Electronics shelf in the nose of a delivery drone, carried from its rear edge only.

- Datum: the middle of the frame's front beam, at the underside of the frame plate; x across, f forward, z up.
- Fixing: two M3 bolts from above at x = ±48, f = 0, for feet 7 mm thick. Between them a battery dock fills x = ±30 and reaches f = 10.
- Computer (170 g): stands at z = 0, centre (-32, 63), holes 48 x 76 mm.
- Modem (65 g): stands at z = 0, centre (37, 57), holes 38 x 58 mm. Both are screwed down from above with 2.9 mm tapping screws.
- Radar (45 g): looks forward from f = 127, two M3 screws at x = ±20, z = -23.
- A camera bracket (105 g with all it carries, centred at f = 135) hangs below on M3 screws at x = ±38, f = 113 and 122; its top is at z = -3.
- Cooling air rises from below. A hard climb makes all weights 3.1 times as large.
- 100 a year.

Four units, screws in two directions and a dock in the way: I print this in one piece of PA12 and avoid a bracket for each.

The shelf is 132 mm wide and 3 mm thick, with its top level with the frame plate's underside. It stops 2 mm short of the dock, and only two feet run on, one each side of it, to the beam's bolts. Everything hangs forward from there. Some 0.45 kg, shelf and bracket included, at 3.1 times its weight is 13.7 N at about 85 mm, or 1.16 N m. In the two feet, each 26 x 7 mm less its bolt hole, that is 3.1 MPa. Stiffness matters more, so ribs run fore and aft under the shelf and bring its depth to 11 mm at the front and 22 mm toward the beam.

Large windows under computer and modem let the air reach their undersides and save mass. The units cover them, so the air rises on past the shelf's edges. Each unit's screw has a 7 mm boss with a 2.3 mm pilot hole. At the front an apron, 60 mm wide, drops 31 mm to carry the radar.

CAD program (build123d, mm):

```python
"""Nose tray. A ribbed shelf for computer and modem, with an apron for the radar and a foot on each side of the battery dock; z = 0 under the frame plate. y runs aft and the front beam lies at y = -218, so f = -218 - y."""

from build123d import *

BAR_X = 38
BAR_SCREW_Y = (-340, -331)
TUBE = 20
SPAR_Z = 282
DECK = 1
SPAR_BOTTOM = SPAR_Z - TUBE / 2
DECK_BOTTOM = SPAR_BOTTOM - DECK
M3_CLEAR = 3.4
TAPPING_PILOT = 2.3
TRAY_BOLT = 48
FOOT_T = 7
SKID_Y = 218
FLANGE_T = 3
SHELF_W, SHELF_FRONT, SHELF_BACK, SHELF_RIB = 132, -345, -207, 22
COMPUTER_AT, COMPUTER, COMPUTER_HOLES = (-32, -281), (58, 88, 26), (48, 76)
MODEM_AT, MODEM, MODEM_HOLES = (37, -275), (48, 70, 16), (38, 58)
RADAR, RADAR_Z, RADAR_PITCH = (60, 16, 40), 248, 40
DOWN = (Align.CENTER, Align.CENTER, Align.MAX)
SIDES = (1, -1)
CUT = Mode.SUBTRACT


def grid(pitch, at=(0, 0)):
    """Four points on a rectangle."""
    return [(at[0] + i * pitch[0] / 2, at[1] + j * pitch[1] / 2) for i in SIDES for j in SIDES]


def both(points):
    """Points of the right half with their mirror images."""
    return [(side * x, *rest) for side in SIDES for x, *rest in points]


def block(x, y, z):
    """A box between limits in x, y and z."""
    low, high = zip(*(sorted(limits) for limits in (x, y, z)))
    return Solid.make_box(*(b - a for a, b in zip(low, high)), Plane(low))


SHELF_BOLTS = both([(TRAY_BOLT, -SKID_Y)])
UNIT_SCREWS = grid(COMPUTER_HOLES, COMPUTER_AT) + grid(MODEM_HOLES, MODEM_AT)
BAR_SCREWS = both([(BAR_X, y) for y in BAR_SCREW_Y])

half, neck = SHELF_W / 2, 2 * -SKID_Y - SHELF_BACK - 1
with BuildPart() as tray:
    add(block((-half, half), (SHELF_FRONT, neck), (-FLANGE_T, 0)))
    add(block((-RADAR[0] / 2, RADAR[0] / 2), (SHELF_FRONT, SHELF_FRONT + FLANGE_T), (RADAR_Z - 8 - DECK_BOTTOM, 0)))
    for x, end in ((-half, SHELF_BACK), (3, neck), (half - 2, SHELF_BACK)):
        with BuildSketch(Plane.YZ.offset(x)):
            Polygon((SHELF_FRONT, 0), (SHELF_FRONT, -SHELF_RIB / 2), (-SKID_Y - TUBE, -SHELF_RIB), (end, -SHELF_RIB), (end, 0), align=None)
        extrude(amount=2, dir=(1, 0, 0))
    add(block((-half, half), (neck - 2, neck), (-SHELF_RIB, 0)))
    for side in SIDES:
        add(block((side * (TRAY_BOLT - 8), side * half), (neck, SHELF_BACK), (-FOOT_T, 0)))
    with Locations(UNIT_SCREWS):
        Cylinder(3.5, 8, align=DOWN)
        Hole(TAPPING_PILOT / 2)
    with BuildSketch():
        for at, (w, l, _) in ((COMPUTER_AT, COMPUTER), (MODEM_AT, MODEM)):
            with Locations(at):
                RectangleRounded(w - 20, l - 22, 6)
        with Locations(SHELF_BOLTS + BAR_SCREWS):
            Circle(M3_CLEAR / 2)
    extrude(amount=-FOOT_T, mode=CUT)
    with Locations(Plane.XZ.offset(-SHELF_FRONT)):
        with Locations(both([(RADAR_PITCH / 2, RADAR_Z - DECK_BOTTOM)])):
            Hole(M3_CLEAR / 2, FLANGE_T)

result = tray.part
```
